We need 8,000 stub axles a year for the free wheels of a small indoor tracked robot. Take the outer face of the side plate as zero, outward positive.

The plate is 1.5 mm thick, with a 5.2 mm hole or a slot of that width. Behind it there is 15 mm of room. An M3 adjusting screw crosses the axle's line at -9.5 and must be able to draw the axle along the slot.

The wheel turns at up to 130 rpm on two bushes of 5 mm bore. The inner bush presents a 13 mm flange at 7.5. The wheel's outer recess has its floor at 24.5, where an M3 screw and a 7 mm washer keep the wheel on. Total end play should be 0.4 mm.

A knock puts 50 N on the wheel at 16.5. The axle must not turn while it is being fixed.

The axle is clamped to a thin plate and loaded well outside it, so it needs a broad shoulder. I turn it from 10 mm hexagon bar and leave 7.3 mm of the hexagon as a collar. The collar bears on the plate, takes a spanner, and stops 0.2 mm short of the bush.

Behind it a 5 mm stud takes an M5 flange nut. The knock gives 50 × 16.5 = 825 N mm. On the thread's 4 mm core that is about 130 MPa, even if the collar helps nothing. Cold-drawn free-cutting steel yields above 300 MPa.

The cross hole for the adjusting screw is tapped M3 at -9.5, clear of the nut.

The journal is 4.94 mm for the 5 mm bushes and ends at 24.7. The washer tightens on it and leaves the other 0.2 mm of play. Nickel plating gives the bushes a hard, smooth surface.

CAD program (FreeCAD, mm):

```python
"""Idler axle. z = 0 bears on the bracket; the stud stays plain where the bracket locates it, and is tapped across for the tension screw."""

import math

import FreeCAD as App
import Part
from FreeCAD import Vector

TRACK_W, TRACK_Y = 24, 76.5
HALF_W = TRACK_W / 2
RECESS_DEEP = 4
HEX_DEEP = 5
BUSH_BORE = 5
BUSH_FLANGE_T = 2
END_PLAY = 0.4
BRACKET_Y = 60  # outer face
TENSION_SCREW_Y = 9.5
COLLAR_AF, STUD_D, STUD_L = 10, 5, 13.5
COLLAR_L = TRACK_Y - HALF_W + HEX_DEEP - BUSH_FLANGE_T - END_PLAY / 2 - BRACKET_Y
AXLE_L = TRACK_Y + HALF_W - RECESS_DEEP + END_PLAY / 2 - BRACKET_Y
JOURNAL_D = BUSH_BORE - 0.06
TIP_THREAD, TIP_TAP_L, TIP_DRILL, TIP_DRILL_L = 3, 9, 2.5, 11


def bore(shape, places, d, z0, z1):
    """Straight holes between two heights."""
    for x, y in places:
        shape = shape.cut(Part.makeCylinder(d / 2, abs(z1 - z0), Vector(x, y, min(z0, z1))))
    return shape


def drilled_tip(shape, z):
    """The tapped hole for a wheel screw, in a shaft's end at height z."""
    shape = bore(shape, [(0, 0)], TIP_THREAD, z, z - TIP_TAP_L)
    shape = bore(shape, [(0, 0)], TIP_DRILL, z, z - TIP_DRILL_L)
    point_l = 0.3 * TIP_DRILL
    return shape.cut(Part.makeCone(0, TIP_DRILL / 2, point_l, Vector(0, 0, z - TIP_DRILL_L - point_l)))


corner_r = COLLAR_AF / 2 / math.cos(math.pi / 6)
corners = [Vector(corner_r * math.cos(i * math.pi / 3), corner_r * math.sin(i * math.pi / 3), 0) for i in range(6)]
collar = Part.Face(Part.makePolygon(corners + corners[:1])).extrude(Vector(0, 0, COLLAR_L))

stud, journal = STUD_D / 2, JOURNAL_D / 2
profile = [(0, -STUD_L), (stud - 0.6, -STUD_L), (stud, 0.6 - STUD_L), (stud, 0), (journal, 0), (journal, AXLE_L - 0.3), (journal - 0.3, AXLE_L), (0, AXLE_L)]
points = [Vector(x, 0, z) for x, z in profile]
shaft = Part.Face(Part.makePolygon(points + points[:1])).revolve(Vector(0, 0, 0), Vector(0, 0, 1), 360)

axle = collar.fuse(shaft).removeSplitter()
axle = drilled_tip(axle, AXLE_L)
axle = axle.cut(Part.makeCylinder(TIP_THREAD / 2, 2 * STUD_D, Vector(-STUD_D, 0, -TENSION_SCREW_Y), Vector(1, 0, 0)))

result = axle
Part.show(result)
```
